Design the crank of a reciprocating hedge cutter: 16 mm stroke, 430 rpm. A slip clutch has to fit inside it. Distances run from the motor's face.

- Bearings: two, 25 mm bore, side by side from 5.5 to 19.5. The motor's boss ends at 5, its shaft at 18.
- Clutch cone: 21 mm diameter at 10.88, narrowing at a half angle of 12° up to 18.38.
- Behind it sit two 20 mm disc springs, pressing with 730 N, and a threaded ring, M22 x 0.75 and 3.5 thick, from 5.5 to 9.
- Connecting rod: bush 8 mm bore, 8 long, from 21.1 to 29.1. It must be removable.
- A cover's roof is at 34.5.

A jam loads the rod with 970 N, and the clutch slips at 6 N m. Damp surroundings. 40 a year.

With the clutch inside, the crank becomes a drum: bearings outside, cone seat and thread inside, and a pin on its closed end. Stainless 303 turns well and stands damp. Journal, seat and thread come from one chucking, so they run true to each other; the pin is turned in eccentric jaws.

The journal is 24.98 mm and is bonded into the bearings, which needs no press force on a thin wall: 1.5 mm remains over the thread. A 27.5 mm shoulder stops against the inner ring. The floor lies at 19, leaving the cone 0.6 mm to sink as it wears.

The pin stands 8 mm off centre, half the stroke, and is 7.96 mm thick. The rod's middle is 4.1 mm from the web, so a jam gives 970 x 4.1 / 49.5 mm³ = 80 MPa. A circlip groove holds the rod and lets it come off. The pin ends at 30.9.

The part in build123d (millimetres):

```python
"""Crank. A drum in two bearings of its own, with the slip clutch inside; z = 0 is the motor's face, and the pin lies toward +y."""

import math
from build123d import *

BEARING_BORE = 25
BEARING_W = 7
BOND = 0.02
DISC_H = 0.94
CIRCLIP_GROOVE = 7.6
CIRCLIP_SLOT = 0.9
BOSS_H = 5
BUSH_D = 8
BUSH_PLAY = 0.04
END_PLAY = 0.1
REAR_Y = BOSS_H + 0.5  # the crank's two bearings lie side by side
FRONT_Y = REAR_Y + BEARING_W
HOUSING_TOP = FRONT_Y + BEARING_W
CRANK_D, CRANK_T, CRANK_FLOOR, THROW, PIN_END = 27.5, 1.5, 2, 8, 0.8  # its shoulder, the floor of its drum, and the pin beyond the circlip
CLUTCH_THREAD = 22
CLUTCH_THREAD_L = 4
CLUTCH_BORE = 21.2
RING_L = 3.5
CONE_D = 21
CONE_ANGLE = 12
CONE_Y = REAR_Y + RING_L + 2 * DISC_H
WEB_Y = HOUSING_TOP + CRANK_T
CON_Y, CON_BUSH_L, PIN_D = WEB_Y + END_PLAY, 8, BUSH_D - BUSH_PLAY  # the connecting rod's two wrapped bushes, 8 x 10 x 8


def turned(outline):
    """The half section of a turned piece about z, from points (r, z)."""
    with BuildSketch(Plane.XZ) as half:
        Polygon(*outline, align=None)
    return half.sketch


def cone_radius(z):
    """Of the clutch's cone, and of its seat in the crank."""
    return CONE_D / 2 - (z - CONE_Y) * math.tan(math.radians(CONE_ANGLE))


def crank_outline():
    """The half section of the drum's outside, from the motor's end."""
    r = (BEARING_BORE - BOND) / 2
    return [(r - 0.3, REAR_Y), (r, REAR_Y + 0.3), (r, HOUSING_TOP), (CRANK_D / 2, HOUSING_TOP), (CRANK_D / 2, WEB_Y)]


def crank_seat():
    """The half section of the drum's inside, beyond the thread."""
    floor = WEB_Y - CRANK_FLOOR
    return [(CLUTCH_BORE / 2, CONE_Y - (CLUTCH_BORE - CONE_D) / 2 / math.tan(math.radians(CONE_ANGLE))), (cone_radius(floor), floor)]


def crank_pin_outline():
    """The half section of the crank pin with its circlip's groove, from the web."""
    r, groove = PIN_D / 2, CON_Y + CON_BUSH_L + END_PLAY
    top = groove + CIRCLIP_SLOT + PIN_END
    return [(r, WEB_Y), (r, groove), (CIRCLIP_GROOVE / 2, groove), (CIRCLIP_GROOVE / 2, groove + CIRCLIP_SLOT), (r, groove + CIRCLIP_SLOT), (r, top - 0.2), (r - 0.2, top)]


seat, pin, thread_end = crank_seat(), crank_pin_outline(), REAR_Y + CLUTCH_THREAD_L
with BuildPart() as crank:
    revolve(turned([(CLUTCH_THREAD / 2, REAR_Y), *crank_outline(), (0, WEB_Y), (0, seat[-1][1]), *seat[::-1], (CLUTCH_BORE / 2, thread_end), (CLUTCH_THREAD / 2, thread_end)]), Axis.Z)
    with Locations((0, THROW)):
        add(revolve(turned([(0, WEB_Y), *pin, (0, pin[-1][1])]), Axis.Z, mode=Mode.PRIVATE))

result = crank.part
```
